This plate carries a bench-top 96-channel pipettor. Datum: x = y = 0 under the middle of the pipetting head's nozzle array, y rearward, in mm.

- Eight rail blocks on top, at x ±50 and ±103, y −43 and 40. Each has four M3 threads, 3 deep, at ±9.5 across and ±5 along, and is squared up before tightening.
- Two side frames, x 150 to 158 on each side, reaching back to y 200: M4 threads at y 84, 136 and 186, 4 mm dowels at y 96 and 174.
- Centre plate at x 0: M3 threads at y 86, 98 and 150.
- Two stop bars at x ±133: M4 threads at y −28.5 and 31.5.
- Four 28 mm feet, 15 high, with 5 mm M4 studs, at x ±120, y −79 and 181.

Loading tips presses 770 N down at y 0 on the right-hand blocks; the right frame and centre plate pull up nearly as much. Wiped with 70% ethanol. Bench space is 360 x 500. We build 300 a year.

The base closes the tip-loading force between blocks and frames, and keeps both square to each other.

It is milled from 10 mm 6061 plate and anodised for the ethanol. Ignoring the feet, 770 N x 84 mm on half the width, less its screw holes (152 x 10²/6 mm³), gives about 25 MPa, far below yield.

The plate is 316 x 295 mm: flush with the frames' outer faces, 1 mm behind them, and just covering the front feet.

All screws enter from below, so the deck stays free of heads. The 32 block screws sit in 4.5 mm counterbores. That leaves 5.5 mm under the head, and an M3 x 8 reaches 2.5 mm into the 3 mm threads. Their 3.4 mm holes give the blocks room to be squared.

The frames need a fixed place instead, so their dowel holes are 3.98 mm, a press fit. The foot threads are blind and leave the top closed. Corners have a 9 mm radius, and the top edge a 1.5 mm chamfer.

The model, in CadQuery:

```python
"""Base."""

import cadquery as cq

BASE_T = 10
BASE_W = 316
BASE_FRONT = -94
BASE_REAR = 201
BASE_EDGE = 1.5
FEET = [(x, y) for x in (-120, 120) for y in (-79, 181)]
TRAY_X = 76.5
TRAY_Y = 59
NEST_PITCH = 115
RAIL_X = 26.5
BLOCK_YS = (-43, 40)
BLOCK_HOLES = [(u, v) for u in (-5, 5) for v in (-9.5, 9.5)]
DOG_X = 56.5
STOP_BAR_Y = TRAY_Y - NEST_PITCH / 2
STOP_BAR_HOLES = [(0, -30), (0, 30)]
FRAME_X = 154
FRAME_HOLES = (84, 136, 186)
CENTRE_HOLES = (86, 98, 150)
FRAME_PINS = [(s * FRAME_X, y) for s in (-1, 1) for y in (96, 174)]
PRESS = 0.02  # holes for m6 dowels are reamed this much under size
PITCH = {3: 0.5, 4: 0.7, 5: 0.8, 6: 1, 7: 0.5, 8: 1.25, 12: 1.5}
CLEARANCE = {3: 3.4, 4: 4.5, 5: 5.5, 6: 6.6}
CAP_HEAD = {3: 5.5, 4: 7, 5: 8.5, 6: 10}
SIDES = (-1, 1)


def drill(body, points, *steps):
    """Holes from the underside, up into the plate."""
    for d, depth in steps:
        body = body.cut(cq.Workplane("XY").pushPoints(points).circle(d / 2).extrude(depth))
    return body


def tap(body, points, d, depth):
    return drill(body, points, (d, depth), (round(d - PITCH[d], 1), depth + 2 * PITCH[d]))


def counterbore(body, points, d, through, depth):
    return drill(body, points, (CLEARANCE[d], through), (CAP_HEAD[d] + 1, depth))


def block_screw_points():
    return [(s * TRAY_X + r * RAIL_X + v, y + u) for s in SIDES for r in SIDES for y in BLOCK_YS for u, v in BLOCK_HOLES]


def frame_screw_points():
    return [(s * FRAME_X, y) for s in SIDES for y in FRAME_HOLES]


def stop_bar_screw_points():
    return [(s * (TRAY_X + DOG_X), STOP_BAR_Y + y) for s in SIDES for _, y in STOP_BAR_HOLES]


part = (
    cq.Workplane("XY", origin=(0, (BASE_FRONT + BASE_REAR) / 2, 0))
    .rect(BASE_W, BASE_REAR - BASE_FRONT)
    .extrude(BASE_T)
    .edges("|Z")
    .fillet(9)
    .faces(">Z")
    .edges()
    .chamfer(BASE_EDGE)
)
part = tap(part, FEET, 4, 6.2)
part = counterbore(part, block_screw_points(), 3, BASE_T, 4.5)
part = drill(part, frame_screw_points() + stop_bar_screw_points(), (CLEARANCE[4], BASE_T))
part = drill(part, [(0, y) for y in CENTRE_HOLES], (CLEARANCE[3], BASE_T))
part = drill(part, FRAME_PINS, (4 - PRESS, BASE_T))

result = part
```
